Background: one loose pin joins an air cylinder's fork to a machine's lug, and is the axis on which the cylinder swings. Datum: the middle of the fork.
- Fork ears: from 11.15 to 21.9 mm on each side, bored 14 H10
- Lug between them: 22 mm wide, 14 mm bore
- A washer 15 × 30 × 2.5 lies outside each ear, kept on by a 4 × 25 split pin, 3.6 mm over its legs.
- It must come out with hand tools, from either side.
- Load across the pin: 1,963 N steady; end blows up to 9 kN at the very worst
- Greased, indoors; slow swing of 15° each way
- Room: 75 mm along the pin
- 20,000 a year

To come out from either side, the pin has no head: it is a plain cylinder with the same hole at both ends. It is turned from C45, ground to 13.93 mm and zinc plated to 14 d9, which turns freely in the H10 ears.

Bending decides the strength. With the lug's load spread over 22 mm and the ears' reactions at their middles, 1,963 N gives 41 MPa. The full 9 kN would give 187 MPa, still below C45's yield.

The split-pin holes are Ø4 and 55 mm apart. From each ear to the split pin there is 27.5 − 1.8 − 21.9 = 3.8 mm, so the 2.5 mm washer has 1.3 mm of play and never clamps the joint. At 66 mm long, the pin keeps 3.5 mm of steel beyond each hole. Chamfers of 0.8 mm lead it through the eyes.

CAD program (FreeCAD, mm):

```python
"""Clevis pin."""

import FreeCAD as App
import Part
from FreeCAD import Vector

PIN_D, PIN_L, PIN_CHAMFER = 14, 66, 0.8
PIN_GROUND = PIN_D - 0.07  # d9 once it is plated
COTTER_D = 4
COTTER_PITCH = 55

pin = Part.makeCylinder(PIN_GROUND / 2, PIN_L, Vector(0, 0, -PIN_L / 2))
pin = pin.makeChamfer(PIN_CHAMFER, [e for e in pin.Edges if isinstance(e.Curve, Part.Circle)])

holes = [
    Part.makeCylinder(COTTER_D / 2, 2 * PIN_D, Vector(0, -PIN_D, z), Vector(0, 1, 0))
    for z in (-COTTER_PITCH / 2, COTTER_PITCH / 2)
]
pin = pin.cut(holes)

result = pin
Part.show(result)
```
